- Valve pin that drains a compressed-air filter bowl: open without pressure, pushed shut by rising air, and opened by thumb from below under pressure.
- Heights are from the top face of its seat. A 45° cone narrows from Ø8.2 mm at 0 to Ø6 at −1.1. The bore goes on to a floor at −8.2, with a Ø3.5 guide hole and four ways for water; the floor's underside is at −9.4.
- A 4 × 1.5 mm O-ring on the pin seals on the cone, on a circle of about Ø6.5.
- The pin travels 1.5 mm. A DIN 6799 clip, size 2.3 and 0.6 thick, stops it against the floor's underside when open.
- A spring, Ø5 outside and Ø4.3 inside, stands on the floor. It lifts with about 1 N and is 6.7 mm long when open.
- The surrounding fitting ends at −20. The pin should be flush there when open and stand out when shut.
- Supply up to 1.0 MPa; wet, dirty air at 0 to 60 °C.
- Quantity: 100,000 a year.

One pin has to be valve, spring seat and push button. From the top it has a Ø10 mm head, a Ø4.1 neck for the O-ring, a Ø5 collar and a Ø3.2 shank.

The head is wider than the Ø8.2 mouth of the cone, so it lands on the seat's top face and the O-ring isn't crushed. The collar keeps the ring in place and takes the spring's push underneath. In the Ø6 bore it leaves π/4 × (6² − 5²) = 8.6 mm² for water. A short Ø4.1 pilot below it centres the spring.

The shank ends 21.5 mm under the head. That is flush with the fitting when open and 1.5 mm out when shut, enough to push the valve fully open.

At 1.0 MPa the thumb must overcome π/4 × 6.5² × 1.0 = 33 N. At the Ø2.3 clip groove, the thinnest section, that is 8 MPa, which acetal carries easily. The pin is moulded and then grooved on a lathe, so that no parting line crosses the seal.

CAD program (OpenSCAD, mm):

```openscad
// Drain pin. Its heights are from the underside of its head, which is 1.5 mm above the seat's top face when open and on it when shut.

$fn = 96;

DRAIN_CLIP = [2.3, 6, 0.6];
GUARD_Z = 8;
BOWL_FLOOR = 10;
DRAIN_TOP = 2;
DRAIN_LIFT = 1.5;
DRAIN_STOP = -7.4;  // underside of the seat's floor, where the clip stops; from the bowl's floor, 2 mm below the seat's top face
PIN_D = 3.2;
PIN_HEAD = 10;
PIN_COLLAR = 5;
PIN_NECK = 3;
PIN_PILOT = 1.5;
PIN_GROOVE = [4.1, 2];  // diameter, width
DRAIN_Z = GUARD_Z + BOWL_FLOOR;
PIN_Z = DRAIN_Z + DRAIN_TOP + DRAIN_LIFT;

groove = PIN_GROOVE[0];
width = PIN_GROOVE[1];
clip = DRAIN_Z + DRAIN_STOP - PIN_Z;
pilot = -PIN_NECK - PIN_PILOT;
tip = 0.4;  // radius round the tail's end
eps = 0.01;

module tube(outside, bore, low, high) {
    rotate_extrude()
        translate([bore / 2, low])
            square([(outside - bore) / 2, high - low]);
}

// when shut, its tail stands out of the fitting: pushed up, it drains the bowl under pressure
module pin() {
    difference() {
        rotate_extrude()
            polygon(concat(
                [[0, -PIN_Z]],
                [for (a = [-90 : 5 : 0])
                    [PIN_D / 2 - tip + tip * cos(a), -PIN_Z + tip + tip * sin(a)]],
                [
                    [PIN_D / 2, pilot],
                    [groove / 2, pilot],
                    [groove / 2, -PIN_NECK],
                    [PIN_COLLAR / 2, -PIN_NECK],
                    [PIN_COLLAR / 2, -width],
                    [groove / 2, -width],
                    [groove / 2, 0],
                    [PIN_HEAD / 2, 0],
                    [PIN_HEAD / 2, 1.5],
                    [0, 2]
                ]
            ));
        tube(PIN_D + 2 * eps, DRAIN_CLIP[0], clip - DRAIN_CLIP[2] - 0.05, clip);
    }
}

pin();
```
